This part is the foot of a small desktop robot arm. It stands on the desk and ties together the arm, battery, controller and a sliding tray. Datum: the arm's vertical axis at desk level, y to the rear, x to the right seen from the front.

- Top face 16 mm above the desk.
- Arm: M3 screws at x 0 and 20.4, y ±7. A stalled joint puts in 2.15 N m of tilt, in any direction, as the arm turns 90° to each side.
- Battery case: M3 at x -21.1 and 23, y -36.2.
- Tray clamp: M3 at x ±5, y -63. A tongue 32 wide and 2 thick slides beneath, with a 3 mm threaded bar under it.
- Controller stand: M3 at x ±23, y 31.5, to be screwed in from above without a spanner.
- A two-core lead (1.8 mm wires, with a 7.9 mm plug already fitted) crosses underneath at y 9.5, 5 mm above the desk.
- Room in length: y -71 to 40.
- Indoor use; 1,000 a year.

Everything screws to one flat face with room below it, so a channel standing on its two skirts does the job. It is laser-cut from 2 mm 5052 aluminium, folded twice and anodised. The deck is 64 mm wide and 106.5 mm long.

The 16 mm height leaves 14 mm beneath the deck. The tray's tongue and threaded bar take 5 mm of that. The skirts also stiffen the deck along its length, which helps when the arm tilts it fore and aft. The 2.15 N m then acts over screws 14 mm apart, or 154 N on a pair and 77 N on each screw.

With the arm turned to the side, the screws are 20.4 mm apart and take 53 N each, but the deck alone bends across the 60 mm between the skirts. The moment is greatest at the screws on x 0: 2.15 x 30 / 60, or 1.08 N m. A strip 25 mm wide, less two 3.4 mm holes, has a section modulus of 18.2 x 2² / 6, or 12.1 mm³. That makes 89 MPa, and 5052-H32 yields at 160 MPa or more, so 2 mm is enough.

Most deck holes are 3.4 mm for M3. The two for the controller stand are 4.2 mm and take clinch nuts, so no spanner is needed below.

The lead's plug would not pass through a small hole. Each skirt therefore has a 6 mm hole with a 2.4 mm slot down to its edge. The wires are laid in one at a time, and a split grommet closes round them. Each skirt also has five 5 mm holes.

The model, in FreeCAD:

```python
"""Base channel. Deck down, as it is folded: x is turned over when it stands.

The arm's axis is at x = 0, y = 116.5 (J1_Y), and the deck's top face lies on z = 0.
"""

import math

import FreeCAD as App
import Part
from FreeCAD import Vector

M3_FREE = 3.4
CLINCH_HOLE = 4.2
SERVO_L = 40.4
SERVO_AXIS = 10
SERVO_MID = SERVO_L / 2 - SERVO_AXIS
EAR_ROW = 10
BOLT_R = 7
SHEET = 2
BEND_R = 2
CORNER_R = 2
PAIR = 2 * SERVO_MID  # between the arm's screws, across the deck
PITCH = 6.3
BASE_X, BASE_W, DECK, BASE_FRONT, BASE_REAR, J1_Y = -PITCH / 2, 64, 16, 47.5, 154, 116.5
SKIRT_HOLES_Y, SKIRT_HOLE_D, SKIRT_HOLE_Z = (60, 80, 100, 138, 147), 5, 5.5
PASS_Y, PASS_Z, PASS_D, PASS_SLOT = 126, 5, 6, 2.4
DECK_SCREWS = [(x, J1_Y + y) for x in (0, PAIR) for y in (-BOLT_R, BOLT_R)]
ANGLE_SCREW_X = 23
ANGLE_SCREW_Y = 148
SPARE_HOLE_Y = 139
ANGLE_SCREWS = [(-ANGLE_SCREW_X, ANGLE_SCREW_Y), (ANGLE_SCREW_X, ANGLE_SCREW_Y)]
TRAY_SCREW_Y = 53.5
TRAY_SCREWS = [(-EAR_ROW / 2, TRAY_SCREW_Y), (EAR_ROW / 2, TRAY_SCREW_Y)]
BATTERY_X = -8.5
BATTERY_Y = 80.3
CASE_SCREWS = [(-2.5 * PITCH, 0), (4.5 * PITCH, 0)]  # their nuts lie on each side of the tray's tongue
FAR = 400


def folded(start, end):
    """A trough along y whose outer faces stand at start and end and whose underside lies on 0."""
    def block(x1, x2, z, radius):
        box = Part.makeBox(x2 - x1, FAR, FAR, Vector(x1, 0, z))
        bends = [e for e in box.Edges
                 if e.BoundBox.YLength > FAR / 2 and abs(e.CenterOfMass.z - z) < 0.01]
        return box.makeFillet(radius, bends)

    outer = block(start, end, 0, BEND_R + SHEET)
    return outer.cut(block(start + SHEET, end - SHEET, SHEET, BEND_R))


def point(y, z):
    """A point of the skirt's profile."""
    return Vector(-BASE_W / 2, y, z)


# the skirt's outline, with the pass hole and its slot open to the edge
pass_z = DECK - PASS_Z
slot_z = pass_z + math.sqrt((PASS_D / 2) ** 2 - (PASS_SLOT / 2) ** 2)
slot_front, slot_rear = PASS_Y - PASS_SLOT / 2, PASS_Y + PASS_SLOT / 2
bulge = CORNER_R * (1 - math.sqrt(0.5))
outline = [
    Part.LineSegment(point(BASE_FRONT, 0), point(BASE_REAR, 0)),
    Part.LineSegment(point(BASE_REAR, 0), point(BASE_REAR, DECK - CORNER_R)),
    Part.Arc(point(BASE_REAR, DECK - CORNER_R), point(BASE_REAR - bulge, DECK - bulge),
             point(BASE_REAR - CORNER_R, DECK)),
    Part.LineSegment(point(BASE_REAR - CORNER_R, DECK), point(slot_rear, DECK)),
    Part.LineSegment(point(slot_rear, DECK), point(slot_rear, slot_z)),
    Part.Arc(point(slot_rear, slot_z), point(PASS_Y, pass_z - PASS_D / 2), point(slot_front, slot_z)),
    Part.LineSegment(point(slot_front, slot_z), point(slot_front, DECK)),
    Part.LineSegment(point(slot_front, DECK), point(BASE_FRONT + CORNER_R, DECK)),
    Part.Arc(point(BASE_FRONT + CORNER_R, DECK), point(BASE_FRONT + bulge, DECK - bulge),
             point(BASE_FRONT, DECK - CORNER_R)),
    Part.LineSegment(point(BASE_FRONT, DECK - CORNER_R), point(BASE_FRONT, 0)),
]
skirt = Part.Face(Part.Wire([c.toShape() for c in outline])).extrude(Vector(BASE_W, 0, 0))
channel = skirt.common(folded(-BASE_W / 2, BASE_W / 2))

holes = [Part.makeCylinder(SKIRT_HOLE_D / 2, BASE_W, point(y, DECK - SKIRT_HOLE_Z), Vector(1, 0, 0))
         for y in SKIRT_HOLES_Y]
case_screws = [(BATTERY_X - BASE_X + x, BATTERY_Y + y) for x, y in CASE_SCREWS]
spare_holes = [(x, SPARE_HOLE_Y) for x, _ in ANGLE_SCREWS]
for x, y in DECK_SCREWS + TRAY_SCREWS + case_screws + spare_holes:
    holes.append(Part.makeCylinder(M3_FREE / 2, SHEET, Vector(-x, y, 0)))
for x, y in ANGLE_SCREWS:
    holes.append(Part.makeCylinder(CLINCH_HOLE / 2, SHEET, Vector(x, y, 0)))

result = channel.cut(holes).removeSplitter()
Part.show(result)
```
